A driven track wheel has two toothed rings, each a separate piece. This one is nearer the chassis and takes the drive. Datum: the wheel's axis and middle plane, minus toward the chassis.

- Drive piece: 12 mm shoulder at -15; hexagon 7 across flats from -15 to -7; 6.5 round nose on to -2.3.
- Outer ring piece: flat against this one at 0; 14 mm pilot down to -4.5; four keys 3 x 1.2 and 4.5 long on radius 9.8, 90 degrees apart, one in line with a tooth.
- Track: 8 mm pitch, 20 links to a turn. Links rest at radius 23.76, pins at 25.57. Gaps for teeth are 3.5 long, from -12.2 toward the chassis.
- Guide horns within 8 of the middle plane reach in to radius 18.9.
- Torque 0.3 N m both ways; 17 N radial.
- The track may arrive slightly off line.
- Indoor use; 8,000 a year. No side action in the tool.

With the horns' space kept free, the ring has to be carried round them, so a bowl runs from the toothed ring at -15.5 to a hub at the middle plane. It opens one way and leaves a two-plate mould without side cores. ABS is strong enough here: 11.7 N on one tooth, 1.9 mm above a root 3.4 x 2.5 mm, gives about 5 MPa.

The ring lies from -15.5 to -13, which leaves 0.8 mm to the links. Teeth are 2.5 mm thick at the pins' radius and thin to 1 mm at the tips, so that a track off its line still finds them.

The boss reaches to -15 and seats on the shoulder. Its hexagon socket is 8.3 mm deep and 7.04 across flats at the floor, with half a degree of draft. A 14.2 mm bore takes the pilot. The four key openings have only 0.02 mm of play across, to hold both rings in step.

CAD program (build123d, mm):

```python
"""Sprocket inner half."""

import math
from build123d import *

PITCH = 8
KNUCKLE_R = 1.5
TEETH = 20
PITCH_R = PITCH / 2 / math.sin(math.pi / TEETH)
SEAT_R = PITCH / 2 / math.tan(math.pi / TEETH) - KNUCKLE_R  # inner face of a link that lies on a wheel
DRAFT, INSIDE_R = 1, 0.6  # of the mouldings
HEX_AF = 7
HEX_L = 8
HEX_PLAY, HEX_END_GAP = 0.04, 0.3  # at the floor of the drafted socket
NOSE_D, NOSE_PLAY = 6.5, 0.2  # the nose runs through both halves to the washer, so that the screw tightens on metal
LEAD_IN = 0.4
RING_Z = (13, 15.5)
TIP_R, TIP_W, TOOTH_W, ROOT_W, ROOT_FILLET = 26.9, 0.9, 2.3, 3.4, 1.5
TIP_T = 1  # outside the pitch circle the teeth taper to this thickness
ROOT_R = SEAT_R - 0.05
BAND_R = 22.6
RIVET_R, RIVET_D, RIVET_H = 20.6, 1.1, 0.4
PILOT_D = 14
PILOT_L = 4.5
PILOT_PLAY = 0.2
KEYS = 4
KEY_W = 3
KEY_R = (9.2, 10.4)
KEY_PLAY = (0.2, 0.02)  # radial, and across the tapered keys' roots, which keep the two rings in step
BOWL_FACE = ((19.5, -RING_Z[1]), (14.8, -10), (12.2, -2))
BOWL_BACK = ((19.7, -RING_Z[0]), (16.2, -8.6), (14, 0))
BOWL_HUB_D, BOWL_HUB_H, BOSS_D, BOSS_H = 18, 6.5, 12.5, 15
UP = (Align.CENTER, Align.CENTER, Align.MIN)
DOWN = (Align.CENTER, Align.CENTER, Align.MAX)
SLOPE = math.tan(math.radians(DRAFT))


def outline(*points):
    """A polygon through the points, whichever way round they run."""
    area = sum(a[0] * b[1] - b[0] * a[1] for a, b in zip(points, points[1:] + points[:1]))
    with BuildSketch(mode=Mode.PRIVATE) as sketch:
        Polygon(*(points if area > 0 else points[::-1]), align=None)
    return sketch.sketch


def corners(sketch, *points):
    """The sketch's vertices at these points."""
    return [v for v in sketch.vertices() if any(math.dist((v.X, v.Y), point) < 0.01 for point in points)]


def turned(*points):
    """The body that a section of (radius, z) points sweeps about z."""
    with BuildPart(mode=Mode.PRIVATE) as body:
        revolve(Plane.YZ * outline(*points), Axis.Z)
    return body.part


def toothed_ring():
    """The outline of a sprocket ring, with a tooth on +x."""
    flank = ((math.sqrt(ROOT_R ** 2 - ROOT_W ** 2 / 4), ROOT_W / 2), (SEAT_R + KNUCKLE_R, TOOTH_W / 2), (TIP_R, TIP_W / 2))
    with BuildSketch(mode=Mode.PRIVATE) as tooth:
        with BuildLine():
            ThreePointArc(*flank)
            mirror(about=Plane.XZ)
            Line(flank[2], (TIP_R, -TIP_W / 2))
            Line(flank[0], (flank[0][0], -ROOT_W / 2))
        make_face()
    with BuildSketch(mode=Mode.PRIVATE) as ring:
        Circle(ROOT_R)
        with PolarLocations(0, TEETH):
            add(tooth.sketch)
        fillet([v for v in ring.vertices() if abs(math.hypot(v.X, v.Y) - ROOT_R) < 0.01], ROOT_FILLET)
    return ring.sketch


def tooth_tapers():
    """What is taken off both sides of both rings, so that the teeth thin toward their tips."""
    rise = RING_Z[1] - RING_Z[0] - TIP_T
    beyond = 2 * TIP_R - PITCH_R
    return [turned((PITCH_R, side * z), (beyond, side * z), (beyond, side * (z + way * rise))) for side in (1, -1) for z, way in zip(RING_Z, (1, -1))]


hub_r, boss_r, floor = BOWL_HUB_D / 2, BOSS_D / 2, BOWL_FACE[2][1]
lean, pilot_r, nose_r = SLOPE * (BOSS_H - BOWL_HUB_H), (PILOT_D + PILOT_PLAY) / 2, (NOSE_D + NOSE_PLAY) / 2
with BuildPart() as half:
    with BuildSketch(Plane.XY.offset(-RING_Z[1])):
        add(toothed_ring())
        Circle(BAND_R - 1, mode=Mode.SUBTRACT)
    extrude(amount=RING_Z[1] - RING_Z[0])
    add(tooth_tapers(), mode=Mode.SUBTRACT)
    # bowl, hub and boss
    with BuildSketch(Plane.XZ) as section:
        with BuildLine():
            ThreePointArc(*BOWL_FACE)
            ThreePointArc(*BOWL_BACK)
            Polyline(BOWL_FACE[0], (BAND_R, -RING_Z[1]), (BAND_R, -RING_Z[0]), BOWL_BACK[0])
            Polyline(BOWL_FACE[2], (hub_r, floor), (hub_r - lean, -BOWL_HUB_H), (boss_r, -BOWL_HUB_H), (boss_r - lean, -BOSS_H), (nose_r, -BOSS_H),
                     (nose_r, -PILOT_L), (pilot_r - lean / 2, -PILOT_L), (pilot_r, -LEAD_IN), (pilot_r + LEAD_IN, 0), BOWL_BACK[2])
        make_face()
        fillet(corners(section, BOWL_FACE[2], (boss_r, -BOWL_HUB_H), BOWL_BACK[0]), INSIDE_R)
    revolve(axis=Axis.Z)
    with Locations((0, 0, -RING_Z[1])), PolarLocations(RIVET_R, TEETH):
        Cylinder(RIVET_D / 2, RIVET_H, align=DOWN)
    # socket for the coupling's hexagon
    with BuildSketch(Plane.XY.offset(HEX_L + HEX_END_GAP - BOSS_H)):
        RegularPolygon((HEX_AF + HEX_PLAY) / 2, 6, major_radius=False, rotation=30)
    extrude(amount=-BOSS_H, taper=-DRAFT / 2, mode=Mode.SUBTRACT)
    with Locations((0, 0, -BOSS_H)):
        Cone(HEX_AF / 2 + 2 * LEAD_IN, HEX_AF / 2 - LEAD_IN, 3 * LEAD_IN, align=UP, mode=Mode.SUBTRACT)
    with BuildSketch():
        with PolarLocations(sum(KEY_R) / 2, KEYS):
            Rectangle(KEY_R[1] - KEY_R[0] + KEY_PLAY[0], KEY_W + KEY_PLAY[1])
    extrude(amount=floor, mode=Mode.SUBTRACT)

result = half.part
```
